The journal on which a spring-loaded rope-tensioning arm swings.

- An M12 bolt passes through it and clamps it between a fixed plate and the hub of a rope sheave, 32 mm across.
- Datum: the plate's face. The arm carries a flanged bush of filled nylon, 20 mm bore, which occupies 0 to 16.5 mm from that face.
- The arm must stay free when the bolt is fully tight, with little side play.
- It swings through no more than 18 degrees, slowly, as the trolley travels.
- Radial load up to 2.9 kN, from 900 N in the rope and the spring that balances it, when the trolley is nearest and the rope climbs to it at some 30 degrees. The rope's share, 1.5 kN, acts 22 mm beyond the middle of the bush's 15 mm body, away from the plate.
- Runs dry, indoors; 20 a year.

If the bolt clamped the arm itself, the arm would jam. So the sleeve takes the clamping force and the bush turns on it. It is 16.7 mm long against the bush's 16.5, which leaves 0.2 mm of end play however hard the bolt is pulled.

The outside is 19.96 mm, 0.04 under the bush's bore. Mean pressure on the bush's 15 mm body is 2,900 / (20 × 15) = 9.7 MPa. But the rope pulls off centre, and its 1,500 N × 22 mm = 33 N m tilts the arm on the sleeve. That adds 6 × 33,000 / (20 × 15²) = 44 MPa at the ends, so the outer end carries about 54 MPa, and more until it has worn in. Filled nylon bushes for dry running are rated to some 80 MPa when they hardly move, so a bush of that grade will do, but a softer one won't. Its ends wear first, and the arm's side play must be checked in service. The bore is 12.2 mm, a close fit on the M12 bolt, and leaves a wall of 3.9 mm.

Stainless 303 turns to a smooth surface and won't rust under a dry bush. The outer edges are chamfered by 0.5 mm, so that the sleeve enters the bush without scraping it. One turning from bar does it all.

CAD program (CadQuery, mm):

```python
"""Pivot sleeve. The plate's face, the brief's datum, lies at z = 12, and the sleeve stands on it."""

import cadquery as cq

WINCH_PLATE_T = 12
SWING_Z = (13.5, 28.5)
PIVOT_D = 20
SWING_PLAY = 0.2

result = (
    cq.Workplane("XY", origin=(0, 0, WINCH_PLATE_T))
    .circle((PIVOT_D - 0.04) / 2)
    .circle(12.2 / 2)
    .extrude(SWING_Z[1] + SWING_PLAY - WINCH_PLATE_T)
    # its outer edges chamfered
    .edges(cq.selectors.RadiusNthSelector(-1))
    .chamfer(0.5)
)
```
